- Passes the tool-spin drive from a long bar to a mitre gear inside a robot's wrist.
- All distances run back from the gear's apex.
- Mitre gear: bore 35, from 37 to 70, keyed 10 × 8 × 25. A slotted nut M35 × 1.5, 8 thick, holds it; a 2 mm shim sits behind it.
- Front taper roller bearing: 35 × 62 × 18, from 72 to 90, with a 2 mm preload shim behind its inner ring.
- Rear taper roller bearing: 40 × 62 × 15, from 270 to 285. It is pressed on from the front.
- Lip seal for a 50 mm shaft, from 295 to 302.
- The drive bar, 35 mm with a 10 × 8 × 50 key, slides in from behind and ends at 312.
- Surrounding bore: 56 between the bearings, 60 behind the seal.
- Torque 193 N·m, reversing; 60 a year.

193 N·m in a 35 mm shaft is 23 MPa of shear, so the fits set the shape. I turn it from 42CrMo4 and grind the seats.

From the front it steps up: 35 for gear and bearing, 39.5 between the bearings, 40 for the rear bearing and 50 for the seal. The 39.5 length lets the rear ring slide freely until it reaches its seat. The one nut draws gear, shims and front ring against the step at 91, so the shims alone set mesh and preload.

The rear end, at 372, is a socket bored 35.05 and 64 deep, with a keyway along it. The bar can float there and pushes no thrust into the bearings. The long key carries 11 kN on 40 × 3 mm, or 92 MPa. At the keyway's corners 3.6 mm of wall remains along the key. The keyed socket costs an extra set-up.

In a plain blind bore the slotting tool would have nowhere to run out. So the keyway ends in a groove 44 in diameter from 308 to 314, beyond the key's end at 317; it leaves 3 mm of wall, at 20 MPa of shear. The seal goes on over the rear end, where a 0.5 mm chamfer would only come down to 49 mm and catch its lip. So that end tapers to 46.5 over its last 5 mm. This leaves a rim of 1.8 mm at the keyway's corners, the thinnest place, but the key starts only at 367, where the taper ends.

The part in OpenSCAD (millimetres):

```openscad
// J6 bevel shaft, for the tool's spin. z = 0 is the gear's apex, and the brief's distances run toward -z.

$fn = 96;
eps = 0.1;

TIGHT = 0.02;
SLIP = 0.05; // what the socket's diameter has over the drive bar's 35

KEY = [10, 8, 25]; // DIN 6885 A for a shaft of 35
KEYWAY_SHAFT = 5;
KEYWAY_HUB = 3.3;

// The mitre gear; heights count from its apex.
SMALL_BEVEL_TOE = 37;
SMALL_BEVEL_BACK = 70;
MESH_SHIM = 2; // behind the gear, ground to set its mounting distance; the preload shim is as thick
SMALL_SEAT = SMALL_BEVEL_BACK + MESH_SHIM;
SMALL_KEY = (SMALL_BEVEL_TOE + SMALL_BEVEL_BACK) / 2;
SHAFT_NUT_WIDTH = 8; // DIN 981
SMALL_END = SMALL_BEVEL_TOE - SHAFT_NUT_WIDTH - 2;

TAPER_35_WIDTH = 18;
TAPER_40_WIDTH = 15;
CONE_SET_BACK = 1;
SEAL_50_BORE = 50;

// the shoulders of the J6 bevel shaft's taper rollers, back to back
FRONT_CUP = -SMALL_SEAT - TAPER_35_WIDTH;
REAR_CUP = -270;
SOCKET_END = -372;
J6_COLLAR = FRONT_CUP + CONE_SET_BACK - MESH_SHIM;
REAR_SHOULDER = REAR_CUP - TAPER_40_WIDTH;
EDGE = 0.5; // chamfer of the shaft's edges

SOCKET_D = 35 + SLIP;
SOCKET_DEPTH = 64;
SOCKET_FLOOR = SOCKET_END + SOCKET_DEPTH;
SOCKET_GROOVE = [44, SOCKET_FLOOR - 6, SOCKET_FLOOR]; // where the keyway's slotting tool runs out: diameter, from, to
SEAL_LEAD = [46.5, 5]; // the taper that the seal's lip slides up at the rear end: its small diameter, and its length

module shaft() {
    seal = SEAL_50_BORE / 2;
    rear = (40 + TIGHT) / 2;
    middle = 39.5 / 2;
    front = (35 + TIGHT) / 2;
    rotate_extrude()
        polygon([
            [0, SOCKET_END],
            [SEAL_LEAD[0] / 2, SOCKET_END],
            [seal, SOCKET_END + SEAL_LEAD[1]],
            [seal, REAR_SHOULDER - EDGE],
            [seal - EDGE, REAR_SHOULDER],
            [rear, REAR_SHOULDER],
            [rear, REAR_CUP],
            [middle, REAR_CUP],
            [middle, J6_COLLAR - EDGE],
            [middle - EDGE, J6_COLLAR],
            [front, J6_COLLAR],
            [front, -SMALL_END - EDGE],
            [front - EDGE, -SMALL_END],
            [0, -SMALL_END]
        ]);
}

// The bore for the drive bar, with its groove and the drill's point.
module socket() {
    r = SOCKET_D / 2;
    rotate_extrude()
        polygon([
            [0, SOCKET_END - eps],
            [r, SOCKET_END - eps],
            [r, SOCKET_GROOVE[1]],
            [SOCKET_GROOVE[0] / 2, SOCKET_GROOVE[1]],
            [SOCKET_GROOVE[0] / 2, SOCKET_GROOVE[2]],
            [r, SOCKET_FLOOR],
            [0, SOCKET_FLOOR + 0.6 * r]
        ]);
}

module hub_keyway(d, a, b) {
    translate([0, -KEY[0] / 2, a - eps])
        cube([d / 2 + KEYWAY_HUB, KEY[0], b - a + eps]);
}

// A key on the +x side of a shaft along z.
module key_shape(d, z, length = KEY[2]) {
    hull()
        for (side = [-1, 1])
            translate([d / 2 - KEYWAY_SHAFT, 0, z + side * (length - KEY[0]) / 2])
                rotate([0, 90, 0])
                    cylinder(d = KEY[0], h = KEY[1]);
}

difference() {
    shaft();
    hub_keyway(SOCKET_D, SOCKET_END, SOCKET_FLOOR);
    key_shape(35, -SMALL_KEY);
    socket();
}
```
